This wall closes one end of a drone's flat hull, joins its two decks and holds two landing legs. We need 80 a year.

Datum: hull centre, on the lower deck's upper face; x outward, z up. The upper deck lies at z = 48. The deck edges run through (383, ±76), (337, ±132) and (233, ±132), then at 45° toward (103, ±262). The wall ends beside arm clamps 46 mm wide, centred on the ±45° lines.

Each leg has a 22 mm metal socket. Its axis passes through (245, ±143, -1.5) and leans 35° inward, along 45° in plan. It reaches 37 mm in. The lower deck is notched at 17 mm radius round it. The foot stands 341 mm farther out and pushes up with 123 N.

Parachute ties, M6 bolts through both decks at (320, ±115), pull about 320 N each. Expect rain and 0 to 40 °C. Keep it light.

The leg decides this part: 123 N x 0.341 m = 42 N m. The decks can take that as two opposite forces in their own planes, about 850 N each. So a full-height block joins each leg sleeve to two M4 bolt holes, 52 mm apart, that run through both decks.

Slanted sleeves, hollow knees and a thin wall in one piece suit sintered PA12, which needs no tool at 80 a year. The sleeve has a 22.3 mm bore, for a 0.15 mm glue gap, and a wall of about 3.3 mm. Outside the hull the knee is a hollow shell, and a 6 mm hole in its floor drains rain.

The wall is 2.4 mm thick. Six grooves, 1.2 mm deep, save mass and leave stiffening ribs; the last 24 mm beside the clamps stay plain. Seven bosses at each deck take M3 inserts. Full-height 14 mm columns carry the parachute bolts, so tightening them to 1.5 N m does not crush the hull: each bolt then presses with about 1250 N on 120 mm², or 10 MPa. Don't go higher: the 9 N m usual for M6 would put about 63 MPa on the column, and PA12 yields at about 48.

The part in FreeCAD (millimetres):

```python
"""End wall."""

import math
import FreeCAD as App
import Part
from FreeCAD import Vector

CLEAR = {3: 3.4, 4: 4.5, 5: 5.5, 6: 6.6}                                # ISO 273 medium
INSERT_L = 6
BELLY_Z, DECK_T, WALL_H = 493.5, 1.5, 48
BAY_Z = BELLY_Z + DECK_T
NOSE_X, NOSE_Y, LOBE_X, LOBE_Y, SIDE_X, SIDE_Y = 383, 76, 337, 132, 103, 262
WAIST_X = SIDE_X + SIDE_Y - LOBE_Y
HULL_CORNERS = [(NOSE_X, NOSE_Y), (LOBE_X, LOBE_Y), (WAIST_X, LOBE_Y), (SIDE_X, SIDE_Y)]
DECK_CORNER_R = 4
WALL_T, GROOVE_DEPTH, GROOVE_H, GROOVES, PLAIN_END = 2.4, 1.2, 2.2, 6, 24
BOSS_D, BOSS_H, BOSS_WEB, BOSS_RIB = 9, 10, 4, 1.6
END_BOSSES = [(372, 0)] + [(x, s * y) for x, y in ((372, 72), (333, 121), (227, 116)) for s in (1, -1)]
ARM_AZIMUTHS = (-45, 45, 135, 225)
CLAMP_W = 46
LEG_AT = (245, 143)
SPLAY = 35
SOCKET_D = 22
SOCKET_IN = 37
GLUE = 0.15
KNEE_X, KNEE_Y, KNEE_R, KNEE_H = 261, 158, 15, 45
KNEE_BOLTS, KNEE_BOLT_WALL = [(250, 119), (205, 145)], 5.5              # each knee is bolted through both decks
KNEE_FLOOR, KNEE_DRAIN, DRAIN_D = 3, (223, 151), 6                      # the knee is hollow round its sleeve, and drains below
EYE_AT, TIE_BOSS_D = (320, 115), 14                                     # each eye is bolted through a boss of the wall and both decks
ORIGIN, UP = Vector(0, 0, 0), Vector(0, 0, 1)


def both_y(half):
    return [*half, *[(x, -y) for x, y in reversed(half)]]


def both_x(half):
    return [*half, *[(-x, y) for x, y in reversed(half)]]


def outline(points, radius=0, inset=0):
    """A polygon, moved in by inset, with rounded corners."""
    turn = sum(a[0] * b[1] - b[0] * a[1] for a, b in zip(points, points[1:] + points[:1]))
    points = [Vector(x, y, 0) for x, y in (points if turn > 0 else points[::-1])]
    corners = []
    for a, p, b in zip(points[-1:] + points[:-1], points, points[1:] + points[:1]):
        u, v = (p - a).normalize(), (b - p).normalize()
        half = u.getAngle(v) / 2
        corner = p + UP.cross(u + v) * (inset / (1 + u.dot(v)))
        tangent = radius * math.tan(half)
        middle = corner + (v - u).normalize() * (radius / math.cos(half) - radius)
        corners.append((corner - u * tangent, middle, corner + v * tangent))
    if not radius:
        path = [c[0] for c in corners]
        return Part.Face(Part.makePolygon(path + path[:1]))
    edges = []
    for (start, middle, end), following in zip(corners, corners[1:] + corners[:1]):
        edges.append(Part.Arc(start, middle, end).toShape())
        edges.append(Part.LineSegment(end, following[0]).toShape())
    return Part.Face(Part.Wire(edges))


HULL = both_y(both_x(HULL_CORNERS))
QUADRANTS = [(1, -1), (1, 1), (-1, 1), (-1, -1)]
LEGS = [App.Placement(Vector(sx * LEG_AT[0], sy * LEG_AT[1], BELLY_Z),
                      App.Rotation(UP, a) * App.Rotation(Vector(0, 1, 0), -SPLAY))
        for (sx, sy), a in zip(QUADRANTS, ARM_AZIMUTHS)]
rib = (WALL_H - GROOVES * GROOVE_H) / (GROOVES + 1)
groove_levels = [rib + k * (rib + GROOVE_H) for k in range(GROOVES)]


def web_plate(x, y, z, angle, length, wide, high):
    """An upright plate that runs from a boss axis towards the wall."""
    plate = Part.makeBox(length, wide, high, Vector(0, -wide / 2, 0))
    return plate.rotated(ORIGIN, UP, angle).translated(Vector(x, y, z))


def wall_run(azimuth, bosses):
    """The ribbed wall between the two arms on either side of an azimuth, with a screw boss at each deck."""
    def sector(gap, high):
        apex = gap * math.sqrt(2)
        face = outline([(apex, 0), (apex + 400, -400), (apex + 400, 400)])
        return face.extrude(UP * high).rotated(ORIGIN, UP, azimuth)
    gap = CLAMP_W / 2 + 0.3
    skin = outline(HULL, DECK_CORNER_R).extrude(UP * WALL_H)
    inner = outline(HULL, 2, WALL_T).extrude(UP * WALL_H)
    wall = skin.cut(inner).common(sector(gap, WALL_H))

    root = outline(HULL, DECK_CORNER_R - GROOVE_DEPTH, GROOVE_DEPTH).extrude(UP * GROOVE_H)
    groove = outline(HULL, 0, -1).extrude(UP * GROOVE_H).cut(root).common(sector(gap + PLAIN_END, GROOVE_H))
    for z in groove_levels:
        wall = wall.cut(groove.translated(UP * z))

    middle = outline(HULL, 0, WALL_T - 1).OuterWire
    parts = []
    for x, y in bosses:
        web = middle.distToShape(Part.Vertex(x, y, 0))[1][0][0] - Vector(x, y, 0)
        angle = math.degrees(math.atan2(web.y, web.x))
        for z in (0, WALL_H - BOSS_H):
            parts.append(Part.makeCylinder(BOSS_D / 2, BOSS_H, Vector(x, y, z)))
            parts.append(web_plate(x, y, z, angle, web.Length, BOSS_WEB, BOSS_H))
        parts.append(web_plate(x, y, 0, angle, web.Length, BOSS_RIB, WALL_H))
    return wall.multiFuse(parts).removeSplitter()


def insert_holes(bosses):
    depth = INSERT_L + 2
    return [Part.makeCylinder(2, depth, Vector(x, y, z)) for z in (0, WALL_H - depth) for x, y in bosses]


def knee_block(inset, high):
    """A block with the rounded outer corner of the knee, moved in by inset."""
    x, y = KNEE_X - inset, KNEE_Y - inset
    return outline([(x - 100, y - 100), (x, y - 100), (x, y), (x - 100, y)], KNEE_R - inset).extrude(UP * high)


legs = [App.Placement(Vector(0, 0, -BAY_Z), App.Rotation()) * leg for leg in LEGS[:2]]
slab = Part.makeBox(1000, 1000, WALL_H, Vector(-500, -500, 0))
sleeves = [Part.makeCylinder(SOCKET_D / 2 + 3.5, SOCKET_IN + 24, Vector(0, 0, -20)).transformed(leg.toMatrix()).common(slab)
           for leg in legs]

knee = outline([(208, SIDE_X + SIDE_Y - 208 - 2), (208, KNEE_Y), (KNEE_X, KNEE_Y), (KNEE_X, LOBE_Y - 2), (WAIST_X, LOBE_Y - 2)])
knee = knee.extrude(UP * KNEE_H)
knee = knee.makeFillet(KNEE_R, [e for e in knee.Edges
                                if abs(e.CenterOfMass.x - KNEE_X) < 0.01 and abs(e.CenterOfMass.y - KNEE_Y) < 0.01])
groove = knee_block(-1, GROOVE_H).cut(knee_block(GROOVE_DEPTH, GROOVE_H))
groove = groove.cut(outline(HULL, 0, GROOVE_DEPTH).extrude(UP * GROOVE_H))
for z in groove_levels:
    knee = knee.cut(groove.translated(UP * z))
hollow_h = KNEE_H - KNEE_FLOOR - WALL_T
hollow = knee_block(WALL_T, hollow_h).cut(outline(HULL).extrude(UP * hollow_h))
knee = knee.cut(hollow.translated(UP * KNEE_FLOOR))
knee = knee.cut(Part.makeCylinder(DRAIN_D / 2, KNEE_FLOOR, Vector(*KNEE_DRAIN, 0)))

# the block that joins the knee to its bolts
(x0, y0), (x1, y1) = KNEE_BOLTS
bolt_block = outline([(x0, y0), (x0, y1 + x0 - x1), (x1, y1)], KNEE_BOLT_WALL, -KNEE_BOLT_WALL).extrude(UP * WALL_H)
bolt_block = bolt_block.common(outline(HULL, 0, GROOVE_DEPTH + 0.5).extrude(UP * WALL_H))
knees = [knee, bolt_block]
knees += [s.mirror(ORIGIN, Vector(0, 1, 0)) for s in knees]

eyes, holes = [], []
for side in (1, -1):
    x, y = EYE_AT[0], side * EYE_AT[1]
    eyes.append(Part.makeCylinder(TIE_BOSS_D / 2, WALL_H, Vector(x, y, 0)))
    eyes.append(web_plate(x, y, 0, side * 90, LOBE_Y - WALL_T + 1 - EYE_AT[1], BOSS_WEB, WALL_H))
    holes.append(Part.makeCylinder(CLEAR[6] / 2, WALL_H, Vector(x, y, 0)))
for leg in legs:
    holes.append(Part.makeCylinder(SOCKET_D / 2 + GLUE, 70, Vector(0, 0, SOCKET_IN - 70)).transformed(leg.toMatrix()))
for x, y in both_y(KNEE_BOLTS):
    holes.append(Part.makeCylinder(CLEAR[4] / 2, WALL_H, Vector(x, y, 0)))
holes += insert_holes(END_BOSSES)

body = wall_run(0, END_BOSSES)
for part in knees + sleeves + eyes:
    body = body.fuse(part)
body = body.removeSplitter()
for hole in holes:
    body = body.cut(hole)

result = body.removeSplitter()
Part.show(result)
```
